Design the hub that joins a holding brake's friction disc to a motor shaft. Distances are from the shaft collar it stands against.
- Shaft seat 29.98 across. Key 6 wide and 12 long, centred at 7.5, its top 17.5 from the axis. A circlip closes the seat at 14.
- Disc: steel, 2 thick, lying between 3 and 5. It has an 18-tooth internal spline for a hub of 44 root and 49 tip diameter, and must slide a few tenths when the brake lifts.
- Torque: 12 N m, where the new brake slips; reversing, and at speed when the stop button sets the brake on a turning shaft.
- Assembly: the disc comes down over the hub unseen, from the circlip's side, and may hang 2.1 off the axis.
- Dry, and warm from the brake coil.
- 20,000 a year.

An external spline, a keyway and a cone, all open along one axis, can be pressed in a single stroke. So I make it of sintered steel, which needs no spline cutting at 20,000 a year. Only the 30 mm bore is ground.

Sintered steel dislikes being stretched, so there is no press fit. The bore has 0.02 of play on the seat, filled by retaining compound, and the keyway is 0.5 higher than the key. Its corners are rounded, and about 4 mm of metal remains above it under the full teeth, and 1.3 at the tip of the nose.

Torque is no problem: 12 N m at 23.25 mm radius is 516 N, on 18 flanks that touch over about 2 × 2 mm. That is 7 MPa, or 21 if only a third of them touch.

The blind assembly shapes the front. A 45° cone starts at 39 across, which finds a disc up to 2.7 off centre, more than the 2.1 it can stray. The cone takes 4.7 of the 14 length, and full teeth remain where the disc runs.

The model, in FreeCAD:

```python
"""Brake hub."""

import math
import FreeCAD as App
import Part
from FreeCAD import Vector

EDGE = 0.3
SLIP = 0.04
HUB_SEAT_D = 30
HUB_KEY = (6, 6, 12)
SPLINES = 18
SPLINE_ROOT = 44
SPLINE_TIP = 49
HUB_L, HUB_KEYWAY, HUB_KEYWAY_R, HUB_NOSE_D = 14, 18, 0.5, 39  # the nose finds a disc that lies 2.7 off the axis; it may hang 2.1 off


def polar(r, degrees):
    return r * math.cos(math.radians(degrees)), r * math.sin(math.radians(degrees))


def outline(corners):
    """A polygon from (x, y), or (x, y, radius) where the corner is rounded."""
    points = [Vector(c[0], c[1], 0) for c in corners]
    bends = []
    for i, corner in enumerate(corners):
        p = points[i]
        if len(corner) == 2:
            bends.append((p, None, p))
            continue
        radius = corner[2]
        back = (points[i - 1] - p).normalize()
        ahead = (points[(i + 1) % len(points)] - p).normalize()
        half = back.getAngle(ahead) / 2
        reach = radius / math.tan(half)
        middle = p + (back + ahead).normalize() * (radius / math.sin(half) - radius)
        bends.append((p + back * reach, middle, p + ahead * reach))
    edges = []
    for i, (start, middle, end) in enumerate(bends):
        if middle is not None:
            edges.append(Part.Arc(start, middle, end).toShape())
        edges.append(Part.LineSegment(end, bends[(i + 1) % len(bends)][0]).toShape())
    return Part.Face(Part.Wire(edges))


def closed(profile):
    """A turned profile, closed along the axis."""
    corners = [(0, profile[0][1]), *profile, (0, profile[-1][1])]
    points = [Vector(r, 0, z) for r, z in corners]
    return Part.Face(Part.makePolygon([*points, points[0]]))


def turned_by(corners, degrees):
    c, s = polar(1, degrees)
    return [(p[0] * c - p[1] * s, p[0] * s + p[1] * c, *p[2:]) for p in corners]


def spline_corners():
    """The hub's spline."""
    step = 360 / SPLINES
    flank = [polar(SPLINE_ROOT / 2, 0.32 * step), polar(SPLINE_TIP / 2, 0.18 * step)]
    tooth = [(x, -y, 0.4) for x, y in flank] + [(x, y, 0.4) for x, y in flank[::-1]]
    return [p for k in range(SPLINES) for p in turned_by(tooth, 90 + k * step)]


HUB_CONE_L = (SPLINE_TIP - HUB_NOSE_D) / 2 - EDGE
HUB_NOSE = [(HUB_NOSE_D / 2, HUB_L), (SPLINE_TIP / 2 - EDGE, HUB_L - HUB_CONE_L), (SPLINE_TIP, HUB_L - HUB_CONE_L)]


def hub_keyway():
    half = (HUB_KEY[0] + SLIP) / 2
    return outline([(half, 0), (half, HUB_KEYWAY, HUB_KEYWAY_R), (-half, HUB_KEYWAY, HUB_KEYWAY_R), (-half, 0)])


hub = outline(spline_corners()).extrude(Vector(0, 0, HUB_L))
hub = hub.common(closed([*HUB_NOSE, (SPLINE_TIP, 0)]).revolve(Vector(0, 0, 0), Vector(0, 0, 1), 360))
hub = hub.cut(Part.makeCylinder(HUB_SEAT_D / 2, HUB_L))
hub = hub.cut(hub_keyway().extrude(Vector(0, 0, HUB_L)))

result = hub.removeSplitter()
Part.show(result)
```
